Design the low centre cover of a driverless tractor's nose. It closes the gap between two corner covers. Heights are from the floor, depths from the steel bulkhead behind.

- The corner covers stand 85 mm apart and reach 217 mm forward.
- A safety scanner looks through a slot from 100 to 115 mm high, which must stay clear.
- A steel shelf, 72 wide, 55 deep and 6 thick, its top at 57 mm, has two M5 threads at 43 mm depth, 26 mm to each side of the middle.
- A tape sensor is fixed to the bulkhead: 164 wide, 30 deep, from 20 to 45 mm high. Its cable rises in the middle, at 15 mm depth.
- Keep at least 15 mm of ground clearance.
- For service the upper cover, which begins at 115 mm, comes off first; then this one is unscrewed from above, lifted by 45 mm and drawn forward. Dry indoor use, light knocks. 80 a year.

Eighty covers a year don't pay for a mould, so this one is printed in PETG, which is tough enough for light knocks. It is printed standing on its top, with the open side up, so the shell needs no support.

The shell is 84 mm wide, which leaves 0.5 mm to each neighbour, and 179 mm long. It runs from 18 mm above the floor to 100, right under the scanner's slot. Walls are 3 mm.

Two 14 mm bosses hang from the top and stand on the shelf. Sunk M5 screws pass through them, so tightening presses on the bosses and not on the thin top.

The tape sensor is wider than the cover. A cut-out across the back clears it by 3 mm above and 2 mm in front. A notch of 20 x 30 mm in the top lets the cable through, and is open at the back, so the cover draws forward past it without unplugging anything.

The part in CadQuery (millimetres):

```python
"""Lower nose. z = 0 is the floor; y runs forward from the tractor's middle, and the bulkhead's face is y = 643."""

import cadquery as cq

CLEAR = {3: 3.4, 4: 4.5, 5: 5.5, 6: 6.6, 8: 9, 10: 11, 12: 13}
BELLY = 18
BODY_END = 643
SLOT = (100, 115)
RECESS_X, RECESS_Y = 42, 822
POD_WALL, POD_BOSS = 3, 14
SCANNER_Z = 57  # top of the lower shelves
COVER_SCREWS = {"lower nose": [(-26, 686), (26, 686)]}
TAPE = (164, 30, 25)


def nose_cover(name):
    """A shell that is open below and at the back. It is screwed on from above, through bosses that stand on its shelf"""
    top, seat, low, w = SLOT[0], SCANNER_Z, BELLY, POD_WALL
    length, r = RECESS_Y - BODY_END, 2
    back = cq.Workplane("XY", origin=(0, BODY_END, low))

    cavity = (
        back.box(2 * (RECESS_X - w), length - w, top - low - w, centered=(True, False, False))
        .edges("|Z and >Y").fillet(1)
    )
    bosses = (
        cq.Workplane("XY", origin=(0, 0, seat))
        .pushPoints(COVER_SCREWS[name])
        .circle(POD_BOSS / 2)
        .extrude(top - w - seat)
    )
    cover = (
        back.box(2 * RECESS_X, length, top - low, centered=(True, False, False))
        .edges("|Z and >Y").fillet(r)
        .faces(">Z").edges("not <Y").chamfer(r / 2)
        .cut(cavity)
        .union(bosses)
    )

    # countersunk holes for ISO 10642 screws
    cover = (
        cover.faces(">Z").workplane(origin=(0, 0, top))
        .pushPoints(COVER_SCREWS[name])
        .cskHole(CLEAR[5], 2.24 * 5 + 0.2, 90, depth=top - seat)
    )

    # a notch for the cables
    cables = cq.Workplane("XY", origin=(0, BODY_END, top - w)).box(20, TAPE[1], w, centered=(True, False, False))
    # and one over the tape sensor
    sensor = back.box(TAPE[0] + 4, 2 * TAPE[1] + 4, TAPE[2] + 5, centered=(True, True, False))
    return cover.cut(cables).cut(sensor)


result = nose_cover("lower nose")
```
